Inside each throwing wheel of a ball launcher, this piece joins a soft tyre to the motor's shaft. Measured from the wheel's middle plane toward the motor, the 5 mm shaft ends at -4.5 mm, its knurl (5.2 mm over the crests) reaches to +6.5, and the motor's 13 mm boss begins at +9. The tyre is 71 mm across and 18 mm wide, needs at least 5 mm of depth, and is moulded on afterwards. The wheel turns at 6,000 rpm; each throw presses it with 75 N and drags its tread with 66 N, for about 5 ms. With two in each machine, 10,000 are needed a year.

At 6,000 rpm the wheel must run true and stay light, so I mould it in glass-filled nylon and ream only the bore. The bore is 4.97 mm; the knurl's 5.2 mm crests cut into it and carry the torque without a key or screw.

The boss is 13 mm long, covers the whole knurl and stops 1 mm short of the motor. A small cone at its mouth leads the shaft in.

The rim is 56 mm across and 20 mm wide, 1 mm wider than the tyre on each side, so the tyre's mould can close on it. The 66 N drag makes 66 × 0.0355 = 2.3 N m between rim and tyre. I do not trust a bond alone with that: a 60 mm bead with twelve notches keys the tyre in both directions.

A 2.4 mm web with six ribs on each face joins boss and rim. It lies in the middle, under the load.

The part in CadQuery (millimetres):

```python
"""Wheel hub."""

import math
import cadquery as cq

DRAFT = 1
RIB = 1.5
HUB_R = 28
HUB_W = 20
HUB_WALL = 2.4
HUB_BEAD = (30, 3)  # radius, width
HUB_BOSS = (5.2, -5, 8)  # radius, from, to
HUB_RIBS = 6
HUB_BORE = 4.97


def slope(degrees):
    return math.tan(math.radians(degrees))


def post(radius, height):
    return cq.Workplane(obj=cq.Solid.makeCone(radius, radius - height * slope(DRAFT), height))


def ribs(length, height, middle, thick=RIB):
    """Around the z axis, standing on z = 0."""
    return (
        cq.Workplane("XY")
        .polarArray(middle, 0, 360, HUB_RIBS)
        .rect(length, thick + height * slope(0.6))
        .extrude(height, taper=0.6)
    )


def hub_rim():
    """The outside of the hub: a rim with a notched bead, which keys the tyre."""
    half = post(HUB_R, HUB_W / 2)
    notches = (
        cq.Workplane("XY")
        .polarArray(HUB_BEAD[0] + 1, 90 / HUB_RIBS, 360, 2 * HUB_RIBS)
        .circle(2.5)
        .extrude(HUB_BEAD[1], both=True)
    )
    bead = cq.Workplane("XY").circle(HUB_BEAD[0]).extrude(HUB_BEAD[1] / 2, both=True).cut(notches)
    return bead.union(half).union(half.mirror("XY"))


radius, low, high = HUB_BOSS
pocket = cq.Workplane(
    obj=cq.Solid.makeCone(
        HUB_R - HUB_WALL - 0.2, HUB_R - HUB_WALL, HUB_W / 2, pnt=cq.Vector(0, 0, HUB_WALL / 2)
    )
)
spokes = ribs(HUB_R - radius, 4.5, (HUB_R - HUB_WALL + radius) / 2)
bore = cq.Workplane("XY").circle(HUB_BORE / 2).extrude(HUB_W, both=True)
lead_in = cq.Workplane(
    obj=cq.Solid.makeCone(HUB_BORE / 2 - 0.1, HUB_BORE / 2 + 0.6, 0.7, pnt=cq.Vector(0, 0, high - 0.7))
)

hub = (
    hub_rim()
    .cut(pocket)
    .cut(pocket.mirror("XY"))
    .union(post(radius, high))
    .union(post(radius, -low).mirror("XY"))
    .union(spokes)
    .union(spokes.mirror("XY"))
    .cut(bore)  # the shaft's knurl cuts into it
    .cut(lead_in)
)

result = hub
```
